- Joins an antenna mast and a rudder to the tail of an underwater glider.
- Datum: the end face of the tail's neck, on its axis; aft is positive.
- Neck bore: 40.4 mm, from −115 to 0. A loose collar, 40.2 mm bore and 52 mm outside, fills 0 to 12 mm and must be trapped.
- Rudder tang: 10 mm thick, upright, from −108 to −20 mm, wider than the neck. Two M5 screws cross it horizontally at −88 and −32 mm.
- Mast root: 20 mm tube, fore end at −5 mm, with cross holes for M4 set screws at +6 mm, above and below.
- A 5 mm antenna lead passes beside the tang and into the mast. A 4 mm service lead runs along the outside, low to port, and is laid in sideways.
- Load: 80 N sideways on the mast at +896 mm.
- Sea water; four a year.

Most of this piece is round, so it is turned from acetal bar, then slotted and drilled. Acetal does not corrode in sea water.

The 40 mm body slides into the neck with 0.2 mm a side. Behind the collar it steps up to 48 mm, which traps the collar, and then tapers to 26 mm.

The mast sits 45 mm deep in a 20.1 mm socket, against a 3 mm shoulder. An 80 N knock puts about 70 N m on the socket, so peak pressure is 6 × 70,300 / (20 × 45²) = 10 MPa, low for acetal in bearing. The wall is only 3 mm at the mouth, so that is the place to test. The set screws find nearly 8 mm of thread.

A 10.4 mm slot makes the fore end a fork over the tang, and the two rudder screws pass through both. The 26 mm bore leaves room for the antenna lead beside the tang. The service lead lies in a 6 mm groove, open from end to end, with 2.5 mm of wall under it.

CAD program (FreeCAD, mm):

```python
"""Mast shoe. Z = 0 is its fore end and Z points aft, so the neck's end face, the brief's datum, lies at Z = 114.
X points to starboard and Y up. A station is a distance aft of the glider's nose; the neck ends at station 1788."""

import FreeCAD as App
import Part
from FreeCAD import Vector

NECK_END = 1788
RUDDER_T, TANG_X = 10, (1680, 1768)
RUDDER_SCREWS = ((1700, 55), (1756, 50))  # station, length
SLOT_PLAY = 0.2
SHOE_X, SHOE_R, SHOE_BORE, SHOE_FLOOR = 1674, 20, 26, 1780
COLLAR_L, CONE_L, CONE_R = 12, 28, (24, 13)
CONE_X = NECK_END + COLLAR_L
SHOE_END = CONE_X + CONE_L
SHOE_GROOVE_ANGLE, SHOE_GROOVE_W, SHOE_GROOVE_R = 225, 6, 15.5  # open from end to end: the service lead is laid in from the side
MAST_SCREW_X = NECK_END + COLLAR_L / 2
SLEEVE_D = 20
MAST_X = SHOE_FLOOR + 3
MAST_BORE = 12
CLEARANCE = {3: 3.4, 4: 4.5, 5: 5.5}

socket, stop = SLEEVE_D / 2 + 0.05, MAST_BORE / 2 + 1

# half section: (radius, station), with the 1 mm and 0.5 mm chamfers drawn in
corners = [(SHOE_BORE / 2, SHOE_X), (SHOE_R - 1, SHOE_X), (SHOE_R, SHOE_X + 1), (SHOE_R, CONE_X),
           (CONE_R[0], CONE_X), (CONE_R[0], CONE_X + 3), (CONE_R[1], SHOE_END),
           (socket + 0.5, SHOE_END), (socket, SHOE_END - 0.5), (socket, MAST_X),
           (stop, MAST_X), (stop, SHOE_FLOOR), (SHOE_BORE / 2, SHOE_FLOOR)]
points = [Vector(r, 0, x - SHOE_X) for r, x in corners]
profile = Part.Face(Part.makePolygon(points + points[:1]))
shoe = profile.revolve(Vector(0, 0, 0), Vector(0, 0, 1), 360)

# fork for the rudder
slot_w = RUDDER_T + 2 * SLOT_PLAY
slot_z = TANG_X[1] - SHOE_X + RUDDER_T / 2 + 1 - slot_w / 2
depth = 2 * (SHOE_R + 1)
slot = Part.makeBox(slot_w, depth, slot_z + 1, Vector(-slot_w / 2, -depth / 2, -1))
slot_end = Part.makeCylinder(slot_w / 2, depth, Vector(0, -depth / 2, slot_z), Vector(0, 1, 0))
shoe = shoe.cut(slot.fuse(slot_end).removeSplitter())

groove = Part.makeBox(CONE_R[0], SHOE_GROOVE_W, SHOE_END - SHOE_X, Vector(SHOE_GROOVE_R, -SHOE_GROOVE_W / 2, 0))
groove.rotate(Vector(0, 0, 0), Vector(0, 0, 1), SHOE_GROOVE_ANGLE)
shoe = shoe.cut(groove)

reach = CONE_R[0] + 1
for x, _ in RUDDER_SCREWS:
    shoe = shoe.cut(Part.makeCylinder(CLEARANCE[5] / 2, 2 * reach, Vector(-reach, 0, x - SHOE_X), Vector(1, 0, 0)))
shoe = shoe.cut(Part.makeCylinder(4 / 2, 2 * reach, Vector(0, -reach, MAST_SCREW_X - SHOE_X), Vector(0, 1, 0)))

result = shoe.removeSplitter()
Part.show(result)
```
